- Inner third of a drone's removable left wing panel, bonded to the next section 263 outboard.
- Datum: joiner axis at the joint face.
- Aerofoil: 12 % thick, chord 248 at the joint (83 ahead of datum), about 231 at the seam.
- Joiner: 15.9 tube, reaching 190 outboard.
- Panel spar: 12 tube, from 19 behind the datum near the joint to 56 behind at the seam.
- Seam: dowel 3 × 16, half in each section, 10 behind the leading edge.
- In the joint face: lock pin 8, 42 ahead, 1.5 low; servo plug 18 × 9, 43 behind, 2 low; dowel 6, 72 behind, 4 low; a 3 thick facing rib.
- Aileron: 3 mm hinge rod, 98 behind at the joint, 124 at the seam; it swings 20° each way.
- Servo 30 × 10 × 29, its shaft 44 ahead of the hinge and 175 along it from the inner end of the aileron's bay, which is 8 outboard of the joint; reached from below, under a cover 49 × 66 × 1.
- Load: 45 N m bending at the joint.
- 60 a year.

Tubes carry the bending here; the shell has to hold them together and keep the aerofoil's shape. I sinter it in PA12 with a 0.9 mm skin and 1.2 mm ribs, because sleeves, hinge lugs and servo seats then grow with the skin.

The hard point is the hand-over from panel spar to joiner. A 12 mm solid block joins the two at the root, and a 3 mm rib does so near the joiner's end. They are about 175 mm apart, so 45 N m puts some 250 N on the outer one. A plain 1.2 mm rib there would carry two and a half times the stress.

The root is recessed 3 mm for the facing rib. Two hinge lugs, 5 mm wide, reach aft from a curved rear wall, and a gusset ties each to both skins. A bridge over the servo ties its screw posts to the rear wall and the panel spar, so its push doesn't work the thin skin. Windows in the ribs pass the lead and let powder out.

The part in CadQuery (millimetres):

```python
"""Left wing root.

Aircraft coordinates: x forward, y outboard, z up. The brief's datum, the joiner axis at the joint face, is at (-110, 425.2, 0).
"""

import math
import cadquery as cq

PRINT_BOND = 0.15
PLAY, SLACK = 0.3, 0.6  # between pieces that come apart; where a cut piece slides in a printed one
PILOT = 1.7
WING_ROWS = [(52, 14, -303, 16.4, 0), (68, 11, -296, 14.8, 0), (90, 7, -289, 13.3, 0), (120, 2, -282, 12.3, 0), (160, -2, -277, 12, 0),
             (250, -10, -271, 12, 0), (362, -20, -271, 12, 0), (425, -27, -275, 12, 0), (610, -54, -292, 12, 5),
             (780, -88, -308, 12, 9), (942, -130, -323, 12, 13), (1100, -185, -335, 11.5, 18), (1180, -226, -341, 11, 21),
             (1223, -260, -344, 11, 23), (1243, -294, -345, 11, 24), (1250, -322, -345, 11, 24)]
WING_JOINT = 425
WING_TIP = WING_ROWS[-1][0]
JOINT_GAP = 0.2
PANEL_ROOT = WING_JOINT + JOINT_GAP
INCIDENCE, CAMBER, EDGE = 2.5, 2, 1.6  # degrees, % of the chord, thickness of a trailing edge
WING_SEAMS = (688, 942)  # bonded seams, since the printer's room is 380 long
SKIN = 0.9
RIB = 1.2
LOAD_RIB = 3
JOINT_RIB_T = 3
PANEL_RIBS = (520, 775, 860, 1030, 1120)
ROOM_END = 1205
SPAR_X = -110
JOINER_D = 15.9
JOINER_TO = 615
PANEL_SPAR_D, PANEL_SPAR_ENDS = 12, ((-129, 433), (-222, 1075))
LOCK_X = -68
LOCK_Z = -1.5
DOWEL_X = -182
DOWEL_Z = -4
DOWEL_D = 6
PLUG_X = -153
PLUG_Z = -2
PLUG = (18, 9, 10)
LOCK_PIN_D = 8
LOCK_SHANK = 22
SEAM_DOWEL_D = 3
SEAM_DOWEL_L = 16
SEAM_DOWEL_BACK = 10
AILERON_FROM = 433
AILERON_TO = WING_SEAMS[1]
HINGE_XS = (-208, -260)
AILERON_LUGS = (30, 232, 480)
HINGE_D, LUG_W, LUG_R, COVE_GAP, COVE_LIP = 3, 5, 3.6, 0.8, 0.5  # the lip ends at this share of the nose radius
SERVO, SERVO_SHAFT, SERVO_LUG, SERVO_LUG_T = (30, 10, 29), 7, 7, 1.6
SERVO_SCREW_XS = (-SERVO_SHAFT - 3.5, SERVO[0] - SERVO_SHAFT + 3.5)
SERVO_AHEAD, SERVO_ALONG, SERVO_DEPTH, SERVO_COVER, SERVO_COVER_AT, SERVO_COVER_SCREW = 44, 175, 8.5, (49, 66, 1), (-8, -15), 28
SERVO_RIB = (71, 25, LOAD_RIB)  # from the hinge line to the panel spar


def blend(rows, at):
    """The row at a value of the first column, on curves that pass through all rows and never overshoot them."""
    rates = [[(v - u) / (b[0] - a[0]) for u, v in zip(a, b)] for a, b in zip(rows, rows[1:])]
    slopes = [rates[0], *([2 * p * q / (p + q) if p * q > 0 else 0 for p, q in zip(a, b)] for a, b in zip(rates, rates[1:])), rates[-1]]
    k = min(max(sum(row[0] <= at for row in rows) - 1, 0), len(rows) - 2)
    step = rows[k + 1][0] - rows[k][0]
    t = (at - rows[k][0]) / step
    return [(1 + 2 * t) * (1 - t) ** 2 * a + t * (1 - t) ** 2 * step * p + t * t * (3 - 2 * t) * b + t * t * (t - 1) * step * q
            for a, b, p, q in zip(rows[k], rows[k + 1], slopes[k], slopes[k + 1])]


def stations(rows, start, end, count):
    """Places from start to end, at even steps along the outline that the first two columns give."""
    fine = [start + (end - start) * k / 400 for k in range(401)]
    outline = [blend(rows, at)[:2] for at in fine]
    run = [0]
    for a, b in zip(outline, outline[1:]):
        run.append(run[-1] + math.dist(a, b))
    return [blend(list(zip(run, fine)), run[-1] * k / (count - 1))[1] for k in range(count)]


def foil_point(front, rear, thick, camber, u, inset=0.0):
    """x and z on a NACA four-digit section; u runs from 1 (trailing edge, above) over 0 (nose) to -1."""
    def on_skin(u):
        f = 1 - math.cos(u * math.pi / 2)
        half = thick / 20 * (0.2969 * math.sqrt(f) - 0.126 * f - 0.3516 * f ** 2 + 0.2843 * f ** 3 - 0.1036 * f ** 4)
        mean = camber / 100 * (1 - ((f - 0.4) / (0.4 if f < 0.4 else 0.6)) ** 2)
        return cq.Vector(front - f * (front - rear), 0, mean * (front - rear) + math.copysign(half * (front - rear) + f * EDGE / 2, u))
    way = (on_skin(u + 0.001) - on_skin(u - 0.001)).normalized()
    return on_skin(u) + cq.Vector(-way.z, 0, way.x) * inset


def wing_point(y, u, inset=0.0):
    _, front, rear, thick, rise = blend(WING_ROWS, y)
    point = foil_point(front, rear, thick, CAMBER, u, inset)
    sweep = blend(WING_ROWS, y + 0.5)[1] - blend(WING_ROWS, y - 0.5)[1]
    x = point.x - inset * (math.hypot(1, sweep) - 1) * (1 - abs(u)) ** 4
    return cq.Vector(x, y, point.z + rise + x * math.tan(math.radians(INCIDENCE)))


def wing_skin(x, y, face):
    """The point of the upper (1) or lower (-1) skin over x, y."""
    _, front, rear, *_ = blend(WING_ROWS, y)
    return wing_point(y, face * math.acos(1 - (front - x) / (front - rear)) * 2 / math.pi)


def foil_wire(points):
    return cq.Wire.assembleEdges([cq.Edge.makeSpline(points, parameters=[float(k) for k in range(len(points))]),
                                  cq.Edge.makeLine(points[-1], points[0])])


def wing_section(y, inset=0.0, back=1.0):
    return foil_wire([wing_point(y, back * k / 12, inset) for k in range(-12, 13)])


def wing_form(start, end, inset=0.0):
    """The wing between two stations; with an inset, the room inside it, which stops short of the trailing edge."""
    return cq.Solid.makeLoft([wing_section(y, inset, 0.96 if inset else 1) for y in stations(WING_ROWS, start, end, 24)])


def wing_middle(x, y):
    return (wing_skin(x, y, 1) + wing_skin(x, y, -1)) * 0.5


def belly(x, y):
    """The plane that touches the wing's underside there, with z into the wing."""
    along, across = wing_skin(x + 5, y, -1) - wing_skin(x - 5, y, -1), wing_skin(x, y + 5, -1) - wing_skin(x, y - 5, -1)
    return cq.Plane(wing_skin(x, y, -1), along, along.cross(across))


def block(x0, x1, y0, y1, z0, z1):
    return cq.Solid.makeBox(abs(x1 - x0), abs(y1 - y0), abs(z1 - z0), cq.Vector(min(x0, x1), min(y0, y1), min(z0, z1)))


def slab(y0, y1):
    """All of the wing between two stations."""
    return block(-1000, 100, y0, y1, -60, 60)


def rod(d, start, end):
    start, end = cq.Vector(start), cq.Vector(end)
    way = end - start
    return cq.Solid.makeCylinder(d / 2, way.Length, start, way)


def peg(place, d, z0, z1):
    """A cylinder along the z axis of a place."""
    return cq.Solid.makeCylinder(d / 2, z1 - z0, cq.Vector(0, 0, z0)).moved(place)


FLIP = cq.Location((0, 0, 0), (1, 0, 0), 180)
RIB_BACK = WING_JOINT - JOINT_RIB_T
PANEL_SPAR = [wing_middle(x, y) for x, y in PANEL_SPAR_ENDS]
PANEL_SPAR_WAY = (PANEL_SPAR[1] - PANEL_SPAR[0]).normalized()
SEAM_DOWELS = [wing_middle(blend(WING_ROWS, y)[1] - SEAM_DOWEL_BACK, y) for y in WING_SEAMS]
HINGE_ENDS = [wing_middle(x, y) for x, y in zip(HINGE_XS, (AILERON_FROM, AILERON_TO))]
HINGE_WAY, HINGE_L = (HINGE_ENDS[1] - HINGE_ENDS[0]).normalized(), (HINGE_ENDS[1] - HINGE_ENDS[0]).Length
TRAILING = [(wing_point(y, 1) + wing_point(y, -1)) * 0.5 for y in (AILERON_FROM, AILERON_TO)]
HINGE_UP = (HINGE_ENDS[0] + HINGE_ENDS[1] - TRAILING[0] - TRAILING[1]).cross(HINGE_WAY)
HINGE_PLANE = cq.Plane(HINGE_ENDS[0], HINGE_WAY.cross(HINGE_UP), HINGE_UP)
HINGE = cq.Location(HINGE_PLANE)  # y runs along the hinge, x forward
AILERON_ROWS = [(along, (wing_skin(end.x, end.y, 1) - end).Length) for along, end in zip((0, HINGE_L), HINGE_ENDS)]  # along the hinge, nose radius
ROD_FROM, ROD_TO = (RIB_BACK + PLAY - AILERON_FROM) / HINGE_WAY.y, HINGE_L - SLACK  # along the hinge
SERVO_SPOT = cq.Vector((HINGE * cq.Location((SERVO_AHEAD, SERVO_ALONG, 0))).toTuple()[0])
SERVO_FLOOR = belly(SERVO_SPOT.x + SERVO_COVER_AT[0], SERVO_SPOT.y)
SERVO_LEAN = math.degrees(math.asin(SERVO_FLOOR.zDir.dot(HINGE_PLANE.xDir)))
SERVO_RISE = SERVO_DEPTH - (SERVO_SPOT - SERVO_FLOOR.origin).dot(SERVO_FLOOR.zDir)
# on the servo's shaft, z square to the cover
SERVO_BAY = HINGE * cq.Location((SERVO_AHEAD, SERVO_ALONG, SERVO_RISE)) * cq.Location((0, 0, 0), (0, 1, 0), SERVO_LEAN)
SERVO_HATCH = SERVO_BAY * cq.Location((*SERVO_COVER_AT, -SERVO_DEPTH))


def rib(y, thickness=RIB, windows=((0.07, 0.22), (0.47, 0.6), (0.84, 0.88))):
    """A rib from y outboard, with windows between the given shares of the chord for leads and loose powder."""
    _, front, rear, *_ = blend(WING_ROWS, y)
    web = slab(y, y + thickness)
    for shares in windows:
        xs = [front - share * (front - rear) for share in shares]
        size = max(min((wing_skin(x, y, 1) - wing_skin(x, y, -1)).Length for x in xs) - 7, 4)
        a, b = [wing_middle(x, y) for x in xs]
        window = (
            cq.Workplane("XZ", origin=((a.x + b.x) / 2, y, (a.z + b.z) / 2))
            .slot2D((b - a).Length + size, size, math.degrees(math.atan2(a.z - b.z, a.x - b.x)))
            .extrude(-thickness)
        )
        web = web.cut(window.val())
    return web


def joint_holes(y0, y1):
    """Dowel bore and plug pocket at the wing joint."""
    half_x, half_z = (size / 2 + PRINT_BOND for size in PLUG[:2])
    return [rod(DOWEL_D + 2 * PRINT_BOND, (DOWEL_X, y0, DOWEL_Z), (DOWEL_X, y1, DOWEL_Z)),
            block(PLUG_X - half_x, PLUG_X + half_x, y0, y1, PLUG_Z - half_z, PLUG_Z + half_z)]


def joint_bosses(y0, y1):
    return [rod(DOWEL_D + 5, (DOWEL_X, y0, DOWEL_Z), (DOWEL_X, y1, DOWEL_Z)),
            block(PLUG_X - PLUG[0] / 2 - 1.5, PLUG_X + PLUG[0] / 2 + 1.5, y0, y1, PLUG_Z - PLUG[1] / 2 - 1.5, PLUG_Z + PLUG[1] / 2 + 1.5)]


def nose_radius(rows, along):
    (y0, r0), (y1, r1) = rows
    return r0 + (along - y0) / (y1 - y0) * (r1 - r0)


def cove(rows, y0, y1, wall=0.0):
    """The room that a control surface swings in; with a wall, the rear spar round it as well."""
    sections = []
    for y in (y0, y1):
        r = nose_radius(rows, y)
        lip, r = COVE_LIP * r + wall, r + COVE_GAP + wall
        high = math.sqrt(r * r - lip * lip)
        path = [cq.Vector(x, y, z) for x, z in ((lip, -high), (lip, -25), (-120, -25), (-120, 25), (lip, 25), (lip, high))]
        sections.append(cq.Wire.assembleEdges([cq.Edge.makeThreePointArc(path[-1], cq.Vector(r, y, 0), path[0]),
                                               *(cq.Edge.makeLine(a, b) for a, b in zip(path, path[1:]))]))
    return cq.Solid.makeLoft(sections, True)


def lug(along):
    """A hinge lug that reaches aft from the rear spar."""
    eye = rod(2 * LUG_R, (0, along - LUG_W / 2, 0), (0, along + LUG_W / 2, 0))
    return eye.fuse(block(0, 15, along - LUG_W / 2, along + LUG_W / 2, -LUG_R, LUG_R)).clean()


def gusset(along):
    """Ties a hinge lug to both skins"""
    return block(0, 26, along - 1, along + 1, -30, 30)


def dowel_seat(at, wider=2 * PRINT_BOND, deeper=PLAY):
    """The hole for a dowel across a seam, or the boss round it."""
    reach = PANEL_SPAR_WAY * (SEAM_DOWEL_L / 2 + deeper)
    return rod(SEAM_DOWEL_D + wider, at - reach, at + reach)


def wing_servo_screws():
    return [SERVO_BAY * cq.Location((-x, -SERVO[2] / 2, -SERVO_LUG_T / 2)) * FLIP for x in SERVO_SCREW_XS]


def cover_screws(d, depth):
    return [peg(SERVO_HATCH * cq.Location((12, side * SERVO_COVER_SCREW, 0)), d, 0, depth) for side in (1, -1)]


def servo_rib():
    """Bridges an aileron servo, and ties its two posts to the rear spar and the panel spar"""
    y0, y1 = -SERVO[2] / 2 - SERVO_RIB[2] / 2, -SERVO[2] / 2 + SERVO_RIB[2] / 2
    middle, half_x, half_z = SERVO_SHAFT - SERVO[0] / 2, (SERVO[0] + SERVO_LUG) / 2, SERVO[1] / 2 + SLACK
    web = block(-SERVO_AHEAD, SERVO_RIB[0] - SERVO_AHEAD, y0, y1, SERVO_LUG_T, SERVO_LUG_T + SERVO_RIB[1])
    return web.cut(block(middle - half_x, middle + half_x, y0, y1, -half_z, half_z)).moved(SERVO_BAY)


def hatch_opening(length, width, radius, z0, z1):
    plate = cq.Workplane("XY", origin=(0, 0, z0)).rect(length, width).extrude(z1 - z0).edges("|Z").fillet(radius)
    return plate.val().moved(SERVO_HATCH)


def outer_wing():
    """The whole outer panel, before it is parted into three sections."""
    face = PANEL_ROOT + JOINT_RIB_T
    (a, b), web = PANEL_SPAR, cq.Vector(RIB / 2, 0, 0)
    a, b = a - PANEL_SPAR_WAY * 3, b + PANEL_SPAR_WAY * 2
    spar_x = a.x + (b.x - a.x) * (JOINER_TO - a.y) / (b.y - a.y)
    web_outline = cq.Wire.makePolygon([p - cq.Vector(0, 0, 40) for p in (a - web, a + web, b + web, b - web)], close=True)

    room = wing_form(WING_JOINT - 1, ROOM_END, SKIN)
    for solids in (
        # Spar sleeves and web, ribs, rear spar and servo frame
        [cq.Solid.extrudeLinear(web_outline, [], cq.Vector(0, 0, 80))],
        [rod(PANEL_SPAR_D + 2.3, a, b), rod(JOINER_D + 2.6, (SPAR_X, face, 0), (SPAR_X, JOINER_TO + 2, 0))],
        [rib(y, windows=((0.08, 0.18), (0.51, 0.59)) if y < AILERON_TO else ((0.1, 0.16), (0.5, 0.72))) for y in PANEL_RIBS],
        [rib(y - RIB, 2 * RIB, ((0.09, 0.22), (0.51, 0.56))) for y in WING_SEAMS],
        [rib(face, RIB, ((0.06, 0.07),))],
        [block(a.x - 2, SPAR_X + 2, face, face + 12, -40, 40),
         rib(JOINER_TO - 8, LOAD_RIB, ((0.07, 0.12),)).intersect(block(spar_x, 100, 0, WING_TIP, -60, 60))],
        [gusset(along).moved(HINGE) for along in AILERON_LUGS],
        [dowel_seat(at, 4, 1.2) for at in SEAM_DOWELS],
        [cove(AILERON_ROWS, -30, HINGE_L + 30, RIB).moved(HINGE).intersect(slab(face, AILERON_TO))],
        joint_bosses(face, face + 9) + [rod(LOCK_PIN_D + 6, (LOCK_X, face, LOCK_Z), (LOCK_X, PANEL_ROOT + LOCK_SHANK + 2, LOCK_Z))],
        [block(-SERVO_COVER[0] / 2 - 1.5, SERVO_COVER[0] / 2 + 1.5, -SERVO_COVER[1] / 2 - 1.5, SERVO_COVER[1] / 2 + 1.5, -3, 2.6).moved(SERVO_HATCH)],
        cover_screws(6, 8),
        [peg(at, 6, -30, -SERVO_LUG_T) for at in wing_servo_screws()] + [servo_rib()],
    ):
        room = room.cut(*solids).clean()

    bay = cove(AILERON_ROWS, -30, HINGE_L + 30).moved(HINGE).intersect(slab(AILERON_FROM, AILERON_TO))
    bay = bay.cut(*[lug(along).moved(HINGE) for along in AILERON_LUGS]).clean()

    wing = wing_form(PANEL_ROOT, WING_TIP)
    for hollows in (
        room.Solids(),
        bay.Solids(),
        [rod(HINGE_D + 2 * PRINT_BOND, (0, ROD_FROM, 0), (0, ROD_TO + PLAY, 0)).moved(HINGE), *map(dowel_seat, SEAM_DOWELS)],
        [rod(PANEL_SPAR_D + 2 * PRINT_BOND, *PANEL_SPAR), rod(JOINER_D + 2 * PRINT_BOND, (SPAR_X, WING_JOINT, 0), (SPAR_X, JOINER_TO, 0))],
        joint_holes(WING_JOINT, face + 10)
        + [rod(LOCK_PIN_D + 2 * PRINT_BOND, (LOCK_X, WING_JOINT, LOCK_Z), (LOCK_X, PANEL_ROOT + LOCK_SHANK, LOCK_Z))],
        # Servo bay
        [hatch_opening(SERVO_COVER[0] + 2 * PLAY, SERVO_COVER[1] + 2 * PLAY, 5 + PLAY, SERVO_COVER[2] - 4, SERVO_COVER[2])],
        [hatch_opening(SERVO_COVER[0] - 4, 2 * SERVO_COVER_SCREW - 8, 2, 0, 4)],
        cover_screws(PILOT, 7),
        [peg(at, PILOT, -7.2, 0) for at in wing_servo_screws()],
    ):
        wing = wing.cut(*hollows).clean()
    return wing


root_section = outer_wing().intersect(slab(WING_JOINT - 1, WING_SEAMS[0])).clean()

result = cq.Workplane(obj=root_section)
```
